Each slot of a motor's stator needs a lining that insulates its enamelled copper wires, on a 380 V supply, from the steel core at class F temperatures, and 24 slots in each of 20,000 motors make 480,000 a year. The core is 160 mm long with sharp stamped edges; measured from its axis, a slot is 7.3 mm wide at radius 50, widens outwards between straight flanks and ends in a round floor of 5.1 mm radius centred at 61.5, while a separate wedge closes the open side and laps the flanks up to radius 54. The slot's 143 mm² must also take that wedge, 0.5 mm thick, and 61 mm² of copper at a fill below one half.

Space and heat settle this one. Aramid paper withstands class F and folds without cracking, so the liner is cut flat and folded hot over a former into a U that follows flanks and floor.

It is 0.25 mm thick. The lined wall measures about 39 mm round, so every further 0.1 mm would take 4 mm² from the wires. At 0.25, with the wedge in place, 126 mm² remain and the fill is 61 / 126 = 48%.

The length is 166 mm, which leaves a cuff of 3 mm beyond each end of the core. There the wires bend away over the stamped edge, and a flush liner would leave them to rub on it. The side towards the bore stays open, for the wires to enter and the wedge to close. With one section throughout, there is no right or wrong end at assembly.

The part in OpenSCAD (millimetres):

```openscad
// Slot liner.

$fn = 96;

CORE_L = 160;
SLOTS = 24;
TOOTH_W = 5.8;
SLOT_R0 = 50;
SLOT_R1 = 61.5;
FILM = 0.25;
CUFF = 3;
eps = 0.01;

// A round-floored slot between parallel teeth, pointing up.
module slot(inset = 0, start = SLOT_R0) {
    half = 180 / SLOTS;
    tooth = TOOTH_W / 2 + inset;
    r = SLOT_R1 * sin(half) - tooth;
    w = start * tan(half) - tooth / cos(half);
    sweep = 180 + 2 * half;
    steps = ceil($fn * sweep / 360);

    polygon(concat(
        [[-w, start], [w, start]],
        [for (i = [0:steps])
            let (a = -half + sweep * i / steps)
            [r * cos(a), SLOT_R1 + r * sin(a)]]
    ));
}

rotate([90, 0, 90])
    linear_extrude(CORE_L + 2 * CUFF)
        difference() {
            slot();
            slot(FILM, SLOT_R0 - eps);
        }
```
